- Removable back of an operator's control box that hangs on a swivel.
- The box is folded from 1.5 mm steel: 290 × 420 mm outside, 287 × 417 mm inside, 75 mm deep, open at the back. It is painted, 0.07 mm thick.
- The lid should close flush with the box's rear edge and leave no sharp edge outside.
- The box's top and bottom walls have holes for M3 screws, 110 mm either side of the middle and 11 mm from the rear edge.
- The lid comes off for service, so its threads must last.
- It carries no load but a hand's push. 100 a year.

To close flush, the lid goes inside the box as a shallow tray, and the box's walls hide its cut edges. I make it 285.4 × 415.4 mm, which leaves 0.8 mm a side. With a coat of 0.07 mm on both parts, 0.66 mm remains, or 1.32 mm in all. It needs that room: box and lid are both folded, and each can come out some 0.4 mm off across its two bends, 0.8 mm together. With only 0.3 mm a side, 0.32 mm in all would remain under the paint, and some lids would jam.

It is laser-cut from 1.5 mm DC01, bent and powder coated, to match the box. The four flanges are 18 mm deep and stiffen the sheet against a push. The long ones end just short of the others, with 0.3 mm between them, so no corner needs welding.

Holes of 3.4 mm in the top and bottom flanges, 11 mm from the face, meet those in the box. A thread in 1.5 mm sheet would soon strip. Separate tapped strips, 3 mm thick and 12 mm wide, are therefore welded behind the holes before coating, and their threads are plugged to keep the powder out. At 18 mm the flange is just deep enough for them beside the bend.

The model, in build123d, lacks the tapped strips, which are parts of their own:

```python
"""Pendant lid."""

from functools import cache
from build123d import *

UP = (0, 0, 1)
RIGHT = (1, 0, 0)
FRONT = (0, -1, 0)
BACK = (0, 1, 0)
BOTH = (-1, 1)
CUT = Mode.SUBTRACT
SHEET = 1.5
PENDANT_W, PENDANT_H, PENDANT_D = 290, 420, 75
CLEAR = {3: 3.4, 4: 4.5, 5: 5.5, 6: 6.6, 8: 9, 10: 11, 12: 13.5}
COUNTERBORE = {3: 6.5, 4: 8, 5: 9.5, 6: 11, 8: 14, 10: 18, 12: 20}
SHEET_STEEL = "steel DC01"


def frame(origin, z=UP, x=None):
    return Plane(origin=tuple(origin), z_dir=tuple(z), x_dir=x).location


def level(points, z):
    return [(p[0], p[1], z) for p in points]


def block(x0, x1, y0, y1, z0, z1, mode=Mode.ADD):
    with Locations(((x0 + x1) / 2, (y0 + y1) / 2, (z0 + z1) / 2)):
        Box(abs(x1 - x0), abs(y1 - y0), abs(z1 - z0), mode=mode)


def outline(plane, corners):
    """A sketch through corners (u, v) or (u, v, radius)."""
    with BuildSketch(plane) as sketch:
        Polygon(*[c[:2] for c in corners], align=None)
        for u, v, r in (c for c in corners if len(c) > 2 and c[2]):
            fillet(sketch.vertices().sort_by_distance((u, v, 0))[0], r)
    return sketch.sketch


def prism(axis, corners, start, end, mode=Mode.ADD):
    """An outline drawn along x (corners in y, z), y (x, z) or z (x, y)."""
    plane, way = {"x": (Plane.YZ.offset(start), RIGHT), "y": (Plane.XZ.offset(-start), BACK), "z": (Plane.XY.offset(start), UP)}[axis]
    extrude(outline(plane, corners), amount=end - start, dir=way, mode=mode)


def boss(points, way, d, length, mode=Mode.ADD):
    with Locations(*[frame(p, way) for p in points]):
        Cylinder(d / 2, length, align=(Align.CENTER, Align.CENTER, Align.MIN), mode=mode)


def bore(points, way, d, depth):
    boss(points, way, d, depth, CUT)


def cleared(points, way, m, depth, sink=0):
    bore(points, way, CLEAR[m], depth)
    if sink:
        bore(points, way, COUNTERBORE[m], sink)


def folded(axis, line, t, start, end):
    """Sheet with square bends of inner radius t; it lies to the left of the line."""
    ways = [(Vector(*b) - Vector(*a)).normalized() for a, b in zip(line, line[1:])]
    near, far = [], []
    for point, before, after in zip(line, [ways[0], *ways], [*ways, ways[-1]]):
        turn = round(before.cross(after).Z)
        across = Vector(0, 0, t).cross(before + after if turn else before)
        near.append((*point, {1: 2 * t, -1: t, 0: 0}[turn]))
        far.append((point[0] + across.X, point[1] + across.Y, {1: t, -1: 2 * t, 0: 0}[turn]))
    prism(axis, near + far[::-1], start, end)


def tray(w, h, depth, t=SHEET, end_depth=None):
    """A pan with its face on z = 0 and four flanges toward -z; those along x cover the ends of the others, with a gap of 0.3."""
    end_depth, a, b = end_depth or depth, w / 2, h / 2
    folded("y", [(a, -depth), (a, 0), (-a, 0), (-a, -depth)], t, 2 * t - b, b - 2 * t)
    folded("x", [(b, -end_depth), (b, 0), (-b, 0), (-b, -end_depth)], t, 2 * t - a, a - 2 * t)
    for s in BOTH:
        block(s * a, s * (a - t), t + 0.3 - b, b - t - 0.3, -depth, -2 * t - 0.5)
        block(0.5 - a, a - 0.5, s * b, s * (b - t), -end_depth, -2 * t - 0.5)


PIECES = {}


def listed(name, entry):
    PIECES[name] = entry
    return cache


def made(name, material, finish, **more):
    return listed(name, {"folder": name.lower().replace(" ", "_"), "material": material, "finish": finish, **more})


LID_INSET = SHEET + 0.8  # room for the paint, and for box and lid folded a little off size
LID_SCREW_U = 110
LID_SCREW_DEPTH = 11
LID_HOLES = [(k * LID_SCREW_U, PENDANT_H / 2, LID_SCREW_DEPTH - PENDANT_D) for k in BOTH]


@made("Pendant lid", SHEET_STEEL, "#dedfe2 paint")
def make_pendant_lid():
    with BuildPart() as part:
        tray(PENDANT_W - 2 * LID_INSET, PENDANT_H - 2 * LID_INSET, 18)
        cleared(level(LID_HOLES, -LID_SCREW_DEPTH), FRONT, 3, PENDANT_H)
    return part.part


result = make_pendant_lid()
```
